The pilot switches a small drone on and off with a button in its sloping back. This part passes the thumb's push to a switch on the circuit board below. Heights are in mm from the top of the switch's plunger, on the plunger's axis.
- Switch: plunger ø3.5, travel 0.25, click at 1.6 N; its body's top lies at −1.5.
- Outer shell: hole ø5.4 in a collar whose underside lies at +3.5. The skin's surface is at +5.75 on the axis and falls 13° toward the tail.
- The collar has a slot on its nose side, 1.6 wide at its top (+5.0), widening downward at 20° a side and reaching 3.8 from the axis.
- The shell is lowered over the part blind. Afterwards the part must not fall out, turn, or hold the switch down.
- 200,000 a year.

Nothing but the switch carries this part while the shell comes down, so its foot is a cup. A 3.65 mm bore drops 1.1 mm over the 3.5 mm plunger and keeps the button upright. The cup ends 0.4 mm above the switch's body, more than the 0.25 mm of travel.

A 5 mm stem runs in the 5.4 mm hole. Its top is cut at 13° to lie level with the skin, so it must not turn. A key on the nose side, 1.2 mm wide at its top and tapered 10° a side, finds the collar's funnel and lines it up. The round plunger lets the cup turn, so the button must be set on it with the key within 13° of the nose; further round, the key would meet the collar's underside and press the switch.

The 6.8 mm flange cannot pass the hole. It sits 0.4 mm below the collar, so the shell never presses the switch. ABS is injection moulded, parted under the flange, and a core pin hollows the stem to keep its walls even.

The part in CadQuery (millimetres):

```python
"""Power button. A cup that stands over the switch's plunger; its key runs into a funnel of the shell, which turns the sloping top in line with the skin.
Drawn where it sits in the drone: the top of the plunger, on its axis, is at (0, 30, 33.1), z points up and the nose lies toward -y."""

import math
import cadquery as cq

WALL = 1.0
DRAFT = 0.7
BUTTON_Y = 30
BUTTON_Z = 38.85
BUTTON_SLOPE = 13
BUTTON_D = 5
BUTTON_FLANGE_Z = 36.2
BUTTON_FLANGE_D = 6.8
BUTTON_KEY = 1.2
BUTTON_KEY_H = 1.4
CUP_D, CUP_BORE, CUP_DEPTH, CUP_CORE = 5.5, 3.65, 1.1, 2.8  # the button is a cup over the plunger of its switch
BOARD_T = 0.8
BOARD_Z = 27.3
SWITCH_H = 5


def tan(angle):
    return math.tan(math.radians(angle))


def turned(points):
    """A solid turned about the button's axis from a profile of (radius, z) points."""
    return cq.Workplane("XZ", origin=(0, BUTTON_Y, 0)).polyline(points).close().revolve(360, (0, 0), (0, 1))


switch_top = BOARD_Z + BOARD_T + SWITCH_H
cup_z = switch_top - CUP_DEPTH
flange_low = BUTTON_FLANGE_Z - WALL
core_top = BUTTON_Z - 1.3
key_low = BUTTON_FLANGE_Z - 0.1

# the post, with its top cut to the slope of the skin
above_skin = (
    cq.Workplane(cq.Plane(origin=(0, BUTTON_Y, BUTTON_Z), xDir=(1, 0, 0), normal=(0, tan(BUTTON_SLOPE), 1)))
    .rect(20, 20)
    .extrude(10)
)
post = (
    cq.Workplane("XY", origin=(0, BUTTON_Y, key_low))
    .circle(BUTTON_D / 2)
    .extrude(BUTTON_Z + 2 - key_low)
    .cut(above_skin)
    .faces(">Z")
    .edges()
    .chamfer(0.2)
)

# the flange and the drafted cup below it
cup = turned([
    (0, cup_z),
    (CUP_D / 2, cup_z),
    (CUP_D / 2 + (flange_low - cup_z) * tan(DRAFT), flange_low),
    (BUTTON_FLANGE_D / 2, flange_low),
    (BUTTON_FLANGE_D / 2, BUTTON_FLANGE_Z),
    (0, BUTTON_FLANGE_Z),
])

# the key, narrowing upward, its front rounded just inside the flange
key_h = BUTTON_FLANGE_Z + BUTTON_KEY_H - key_low
key_front, key_back = BUTTON_Y - BUTTON_FLANGE_D / 2, BUTTON_Y - BUTTON_D / 2 + 0.3
key_l = key_back - key_front
growth = 2 * key_h * tan(10)
key = (
    cq.Workplane("XY", origin=(0, (key_front + key_back) / 2, key_low))
    .rect(BUTTON_KEY + growth, key_l + growth)
    .workplane(offset=key_h)
    .rect(BUTTON_KEY, key_l)
    .loft(ruled=True)
    .intersect(cq.Workplane("XY", origin=(0, BUTTON_Y, 30)).circle(BUTTON_FLANGE_D / 2 - 0.1).extrude(10))
)

# the bore for the plunger with its lead-in, and the drafted core above it
bore = turned([
    (0, cup_z),
    (CUP_BORE / 2 + 0.2, cup_z),
    (CUP_BORE / 2, cup_z + 0.2),
    (CUP_BORE / 2, switch_top),
    (CUP_CORE / 2 + (core_top - switch_top) * tan(DRAFT), switch_top),
    (CUP_CORE / 2, core_top),
    (0, core_top),
])

result = post.union(cup).union(key).cut(bore)
```
